Design the right front leg of a 45 g walking toy. Datum: the hip's centre, 16.8 mm above the floor.

The hip is a spherical seat of 5.32 mm, split level through its centre, in a wall 3.4 mm thick. Its side openings are 3.6 mm wide at the centre and flare by 13°. Below the centre a slot 1.9 mm wide and 4 mm deep runs inward and outward; use it to keep the leg from spinning.

Inboard, a crank carries a 2.38 mm socket round a circle of 1.5 mm radius, 7.06 mm from the hip. The socket's mouth is flared to 3 mm. The foot should stand about 25 mm outboard and 14 mm ahead of the hip.

The leg normally carries a third of the weight, but children will press on it and drop the toy. It has to match a see-through tinted body. Yearly need: 300,000.

Tinted PC is tough enough for falls and takes its colour in the resin. The leg is one moulding: hip ball, crank stub and blade.

The hip ball is 5.2 mm, which leaves 0.06 mm of play all round. A 7.2 mm stub ends in a 2.3 mm ball for the crank, so one turn swings the leg through a cone of ±12°. A 1.8 mm pin under the hip runs in the slot and keeps the blade upright.

The neck is 3.2 mm thick, all that the seat's opening allows. It is the weak point: 7 N on the foot gives 7 × 22 / 3.2 mm³ = 48 MPa in bending, and about 55 MPa with the twist from the foot's forward offset, close to yield. Fillets ease the corners there.

The blade is 3.5 mm thick at the thigh and 1.8 mm at the foot, with a spur on the shin. A window in the knee takes out bulk.

The model, in build123d:

```python
"""Right front leg, lying in its blade's plane.

The origin is the blade's root, on the neck's axis 3.1 mm outboard of the hip's centre; x runs outward along the blade and y up it.
"""

import functools
import math
from build123d import *

UP = (Align.CENTER, Align.CENTER, Align.MIN)
DOWN = (Align.CENTER, Align.CENTER, Align.MAX)
SIDES = (1, -1)  # left, right
THROW = 1.5
BALL_D, NECK_D, NECK_R, COLLAR_D, TIP_BALL_D = 5.2, 3.2, 0.5, 3.9, 2.3
STUB_END_D = {"front": 1.8, "middle": 1.4, "rear": 1.8}  # the middle one leans furthest in its socket's mouth
GUIDE_D = 1.8
GUIDE_L = 3.8
BLADE_ROOT, BLADE_EDGE = 3.1, 0.4
BLADE_T = {  # height and thickness: the foot, the swelling at the spur, the shin, the thigh, the top
    "front": [(-18.5, 1.8), (-10, 3.1), (-5.5, 2.8), (0, 3.5), (9, 3.2)],
    "middle": [(-18, 2), (-5, 3.2), (0, 3.4), (6, 3.5), (26, 2)],
    "rear": [(-20.5, 1.8), (-11.5, 3.1), (-6.5, 2.8), (0, 3.5), (9, 2.9)],
}
SWING = {"front": 12, "middle": 15, "rear": 12}  # half angle of the cone that the crank gives
BLADE_YAW = {"front": -22, "middle": 0, "rear": 10}
BLADE_ROLL = {"front": -18, "middle": 4, "rear": 30}
BLADES = {
    "front": dict(
        back=[(0, -1.5), (0, 1.6), (1.6, 2.6), (5.7, 3.6), (8.4, 5.7), (11.4, 7), (15.8, 7.8)],
        shin=[(17.4, 4), (22.6, -5.8), (26.5, -17.35)],
        belly=[(24.2, -17.35), (22, -13.3), (19.7, -10.1), (19.7, -7.1), (16.9, -1.8), (14.6, 1.1), (8.7, 2.2), (6.2, 0.5)],
        window=[(8.3, 3.9), (14, 6.2), (14.8, 2.7)], marks=[(22.2, -10.2), (16.2, 1.8)]),
    "middle": dict(
        back=[(0, -1.5), (0, 1.5), (3.4, 1.8), (12, 8.8), (16.6, 24.6), (18.7, 21.7), (19, 18)],
        shin=[(20, 14.9), (25.6, -2.4), (27.7, -16.75)],
        belly=[(25.4, -16.75), (24.1, -10.2), (22.5, -3.9), (23.1, -2.1), (20.9, 2.4), (18.8, 5.3), (13.6, 6.3), (4.4, -0.8)],
        window=[(16.5, 15.6), (14.3, 8.6), (20.2, 7.8)], marks=[(16.9, 17.6), (21.8, 5.3), (24.4, -3.8), (12.9, 7.8)]),
    "rear": dict(
        back=[(0, -1.5), (0, 1.6), (0.9, 3.1), (2.6, 4.7), (5.5, 6.4), (10.1, 7.7)],
        shin=[(11.4, 3.9), (15.5, -7.5), (17.2, -18.85)],
        belly=[(14.9, -18.85), (12.8, -15), (11, -11.7), (11.7, -8.6), (9.8, -3.8), (8.3, 0.8), (3.6, 1.1)],
        window=[(3.4, 3.3), (8.4, 6), (9, 2.4)], marks=[(13.9, -13.1)]),
}
MARK_D, MARK_DEPTH = 2, 0.1  # ejector marks


def blade_plane(kind):
    """The blade's plane in the hip's frame, whose x runs outward along the neck and whose z is up."""
    return Pos(BLADE_ROOT, 0, 0) * Rot(0, 0, BLADE_YAW[kind]) * Rot(BLADE_ROLL[kind], 0, 0) * Plane.XZ.location


def stub_length(kind):
    return THROW / math.sin(math.radians(SWING[kind]))


@functools.cache
def make_leg(kind):
    """A left leg, lying in its blade's plane."""
    shape, stub = BLADES[kind], stub_length(kind)
    with BuildPart() as root:
        with BuildSketch(Plane.XY) as profile:
            Polygon((-stub, 0), (BLADE_ROOT + 2.2, 0), (BLADE_ROOT + 2.2, 0.5), (BLADE_ROOT + 0.1, COLLAR_D / 2), (BLADE_ROOT - 0.4, NECK_D / 2),
                    (-BLADE_ROOT + 0.4, NECK_D / 2), (-stub, STUB_END_D[kind] / 2), align=None)
            Circle(BALL_D / 2)
            fillet(profile.vertices().filter_by(lambda v: abs(v.Y - NECK_D / 2) < 0.001), NECK_R)
            with Locations((-stub, 0)):
                Circle(TIP_BALL_D / 2)
            split(bisect_by=Plane.XZ, keep=Keep.BOTTOM)
        revolve(axis=Axis.X)
        Cylinder(GUIDE_D / 2, GUIDE_L, align=DOWN)
        fillet(root.edges().group_by(Axis.Z)[0], 0.4)
    with BuildPart() as leg:
        with BuildSketch() as outline:
            with BuildLine():
                Polyline(shape["shin"][-1], *shape["belly"], *shape["back"], shape["shin"][0])
                ThreePointArc(*shape["shin"])
            make_face()
            fillet(outline.vertices(), 0.5)
            with BuildSketch(mode=Mode.SUBTRACT) as window:
                Polygon(*shape["window"], align=None)
                fillet(window.vertices(), 0.35)
        extrude(amount=NECK_D, both=True)
        # thickest at the thigh, swelling again at the spur, slimmer towards the foot and the spike's tip
        with BuildSketch(Plane.YZ):
            with BuildLine():
                flanks = [Spline(*[(v, s * t / 2) for v, t in BLADE_T[kind]]) for s in SIDES]
                for end in (0, 1):
                    Line(flanks[0] @ end, flanks[1] @ end)
            make_face()
        extrude(amount=40, both=True, mode=Mode.INTERSECT)
        fillet([e for face in leg.faces().sort_by(SortBy.AREA)[-2:] for e in face.edges()], BLADE_EDGE)
        for u, v in shape["marks"]:
            skin = min(leg.part.find_intersection_points(Axis((u, v + rim * MARK_D / 2, NECK_D), (0, 0, -1)))[0][0].Z for rim in SIDES)
            with Locations((u, v, skin - MARK_DEPTH)):
                Cylinder(MARK_D / 2, 1, align=UP, mode=Mode.SUBTRACT)
        add(blade_plane(kind).inverse() * root.part)
    return leg.part


kind = "front"

with BuildPart() as leg:
    mirror(make_leg(kind), about=Plane.XY)

result = leg.part
```
